The forearm of an underwater manipulator joins the elbow to the wrist. x runs from the elbow pivot to the wrist, z upward, in mm.

- Elbow: a 20 mm pin at the origin, between plates 88.9 apart. Flanged bushes, 23 outside with 1.5 flanges, turn with the forearm. The plates are 19 thick, with 42 radius round the pin, and the forearm swings from straight to 120° down.
- The elbow cylinder pushes with 64.5 kN on a 20 mm pin at (74, -41). Its rod eye is 31 wide, and the pin grips 68.
- Wrist: a 20 mm pin at (380, 0), gripping 127. The next link is 85.5 wide between its bushes' flanges, with 32 radius, and swings 60° up and down.
- The wrist cylinder pushes with 40.6 kN. Its tail, 59 wide, hangs on a 20 mm pin at (93, 80), gripping 85.5. It drives a horn of 20 radius, 80 from the wrist pin and 82° above the link's axis.
- Hose clips: M6 threads in the right flank at (170, -31) and (250, -31).
- Salt water; 40 a year.

Forks at one end, a tongue at the other and a cylinder on top leave no flat part to cut from plate. At 40 a year, milling from a 6061-T6 block in five set-ups suits it better than a casting.

The elbow tongue is 85.5 mm wide, so each side keeps the 1.5 mm flange and 0.2 mm of play. A 32 mm slot takes the elbow cylinder's eye. The lugs beside it grip the pin over 18 mm each: 64,500 / (2 × 18 × 20) = 90 MPa. The wrist cylinder's lugs, 12.75 mm each, see 80 MPa.

The body is 150 mm wide, which leaves 30 mm of fork each side of the wrist link. A trough down to z = 8 gives the horn room when the link is 60° up. The pins' heads are sunk into the flanks.

Pockets 20 mm deep lighten both flanks. A hood reaches over the elbow, with two windows and a pocket 10 mm deep between them. The part is hard anodised.

CAD program (build123d, mm):

```python
"""Forearm."""

import math
from build123d import *

UP = (0, 0, 1)
AFT = (0, 1, 0)
SIDES = (1, -1)
ON_BASE = (Align.CENTER, Align.CENTER, Align.MIN)
PITCH = {3: 0.5, 4: 0.7, 6: 1, 8: 1.25, 10: 1.5, 12: 1.75, 16: 2}  # ISO metric coarse
PLATE = 12.7
FOREARM = 380
PIVOT_D = 20
JAW_W = 40
LEAD_IN = 0.5
BUSH_D = 23
BUSH_FLANGE = 1.5
END_PLAY = 0.2  # each side
FORK_GAP, YAW_GAP, CHEEK = 88.9, 60, 19.05
TONGUE, YAW_TONGUE = (gap - 2 * (BUSH_FLANGE + END_PLAY) for gap in (FORK_GAP, YAW_GAP))
HORN_W = 44
HORN_FLOOR = 18
BIG_HORN_R, BIG_SLOT, BIG_HUB_R = 24, 32, 42
CUTTER_R = 10
RECESS_D = 36  # round a sunk pin head
KNUCKLE_Z = (-117, 73)
BASE_Z = (KNUCKLE_Z[0] - BUSH_FLANGE - END_PLAY, KNUCKLE_Z[1] + BUSH_FLANGE + END_PLAY)  # between the base's plates
GRIPS = {"Slew pin": BASE_Z[1] - BASE_Z[0] + PLATE + CHEEK, "Pivot pin": FORK_GAP + 2 * CHEEK, "Anchor pin": TONGUE, "Horn pin": 68, "Rod pin": HORN_W, "Jaw pin": JAW_W}
FOREARM_W, HOOD_Z, TROUGH_X, TROUGH_Z, FORK_DEPTH = 150, 70, 128, 8, 62
HOOD_WINDOW = ((10, 32), (52, 68), 5)  # each side of the hood's pocket: x, y, corner
LUG_R = 22
ARM_CLIPS = {"base": [(-200, 0)], "upper arm": [(240, 47), (440, 47)], "forearm": [(170, -31), (250, -31)], "pitch link": [(130, -20)]}  # their screws, on the roof, the right sides and the top
PITCH_ANCHOR = (93, 80)
BIG_LEVER, SMALL_LEVER = 85, 80
SLEW_HORN, SHOULDER_HORN, ELBOW_HORN, PITCH_HORN, YAW_HORN = (
    (lever * math.cos(math.radians(angle)), lever * math.sin(math.radians(angle)))
    for lever, angle in ((SMALL_LEVER, 84), (BIG_LEVER, -65), (BIG_LEVER, -29), (SMALL_LEVER, 82), (SMALL_LEVER, 76)))


def hole(at, way, d, depth):
    with Locations(Plane(at, z_dir=way)):
        Cylinder(d / 2, depth, align=ON_BASE, mode=Mode.SUBTRACT)


def lead_in(at, way, d):
    with Locations(Plane(at, z_dir=way)):
        Cone(d / 2 + LEAD_IN, d / 2, LEAD_IN, align=ON_BASE, mode=Mode.SUBTRACT)


def pin_hole(at, way, d, depth):
    hole(at, way, d, depth)
    lead_in(at, way, d)


def blind_hole(at, way, d, depth):
    hole(at, way, d, depth)
    with Locations(Plane(at, z_dir=way).offset(depth)):
        Cone(d / 2, 0, d / 2 / math.tan(math.radians(59)), align=ON_BASE, mode=Mode.SUBTRACT)


def blind_thread(at, way, d, depth):
    blind_hole(at, way, round(d - PITCH[d] + 0.01, 1), depth + 3 * PITCH[d])
    hole(at, way, d, depth)


def block(x, y, z, mode=Mode.ADD, radius=0):
    """A box between pairs of coordinates; its upright edges may be rounded."""
    with BuildSketch(Plane.XY.offset(z[0])) as plan:
        with Locations((sum(x) / 2, sum(y) / 2)):
            RectangleRounded(x[1] - x[0], y[1] - y[0], radius) if radius else Rectangle(x[1] - x[0], y[1] - y[0])
    extrude(plan.sketch, z[1] - z[0], mode=mode)


def outline(*corners):
    """A closed outline. A corner is (u, v), (u, v, radius) if rounded, or (u, v, radius, "hub") where it wraps a circle, anticlockwise."""
    def tangent(a, b):
        ra, rb = (c[2] if len(c) == 4 else 0 for c in (a, b))
        run = Vector(*b[:2]) - Vector(*a[:2])
        normal = run.normalized().rotate(Axis.Z, -math.degrees(math.acos((ra - rb) / run.length)))
        return Vector(*a[:2]) + normal * ra, Vector(*b[:2]) + normal * rb

    sides = [tangent(a, b) for a, b in zip(corners, corners[1:] + corners[:1])]
    with BuildSketch() as shape:
        with BuildLine():
            for k, (start, end) in enumerate(sides):
                if len(corners[k]) == 4:
                    TangentArc(sides[k - 1][1], start, tangent=sides[k - 1][1] - sides[k - 1][0])
                Line(start, end)
        make_face()
        for corner in corners:
            if len(corner) == 3:
                fillet(shape.vertices().sort_by_distance((*corner[:2], 0))[0], corner[2])
    return shape.sketch


def hub(centre, radius):
    return (*centre, radius, "hub")


def across(sketch, y0, y1, mode=Mode.ADD):
    """Extrudes a side view (x, z) from y0 to y1."""
    extrude(Plane.XZ.offset(-y0) * sketch, y1 - y0, dir=AFT, mode=mode)


def upward(sketch, z0, z1, mode=Mode.ADD):
    extrude(Plane.XY.offset(z0) * sketch, z1 - z0, dir=UP, mode=mode)


def bush_seat(at, way, width):
    reach = Vector(way) * width / 2
    pin_hole(Vector(at) - reach, way, BUSH_D, width)
    lead_in(Vector(at) + reach, -reach, BUSH_D)


def sunk_pin_hole(x, z, width, grip):
    hole((x, -width / 2, z), AFT, PIVOT_D, width)
    for side in SIDES:
        hole((x, side * width / 2, z), (0, -side, 0), RECESS_D, (width - grip) / 2)
        lead_in((x, side * grip / 2, z), (0, -side, 0), PIVOT_D)


def hood_windows():
    (x0, x1), (y0, y1), corner = HOOD_WINDOW
    with BuildSketch() as windows:
        with Locations(*[((x0 + x1) / 2, side * (y0 + y1) / 2) for side in SIDES]):
            RectangleRounded(x1 - x0, y1 - y0, corner)
    return windows.sketch


half, belly, (lug_x, _) = FOREARM_W / 2, -38, PITCH_ANCHOR
lug = [(lug_x + LUG_R, HOOD_Z, CUTTER_R), hub(PITCH_ANCHOR, LUG_R), (50, HOOD_Z, 30)]
brow, lip = (-4, HOOD_Z, 25), (-24, 52)  # of the hood
with BuildPart() as forearm:
    across(outline((*lip, 1), (20, 54, 40), (56, 22, 40), (100, belly, 8), hub((FOREARM, 0), -belly), (TROUGH_X + 12, HOOD_Z, 100), brow), -half, half)
    across(outline(hub((0, 0), BIG_HUB_R), hub(ELBOW_HORN, BIG_HORN_R), (118, belly, 30), (170, belly), (TROUGH_X, HOOD_Z), *lug, brow, lip), -TONGUE / 2, TONGUE / 2)
    block((-60, 110), (-BIG_SLOT / 2, BIG_SLOT / 2), (-80, -HORN_FLOOR), Mode.SUBTRACT, CUTTER_R)
    block((TROUGH_X, FOREARM + 60), (-FORK_GAP / 2, FORK_GAP / 2), (TROUGH_Z, 110), Mode.SUBTRACT, CUTTER_R)
    block((FOREARM - FORK_DEPTH, FOREARM + 60), (-FORK_GAP / 2, FORK_GAP / 2), (-60, 60), Mode.SUBTRACT, CUTTER_R)
    block((52, TROUGH_X + 30), (-YAW_GAP / 2, YAW_GAP / 2), (38, 110), Mode.SUBTRACT, CUTTER_R)
    block((6, 36), (-45, 45), (60, 110), Mode.SUBTRACT, CUTTER_R)  # pocket in the hood, between its windows
    upward(hood_windows(), 0, HOOD_Z, Mode.SUBTRACT)
    for side in SIDES:
        across(outline((125, -24, CUTTER_R), (325, -24, CUTTER_R), (325, 26, CUTTER_R), (78, 50, CUTTER_R)), *sorted((side * half, side * (half - 20))), Mode.SUBTRACT)
    bush_seat((0, 0, 0), AFT, TONGUE)
    sunk_pin_hole(*ELBOW_HORN, TONGUE, GRIPS["Horn pin"])
    sunk_pin_hole(FOREARM, 0, FOREARM_W, GRIPS["Pivot pin"])
    sunk_pin_hole(*PITCH_ANCHOR, FOREARM_W, GRIPS["Anchor pin"])
    for x, z in ARM_CLIPS["forearm"]:
        blind_thread((x, -half, z), AFT, 6, 12)

result = forearm.part
```
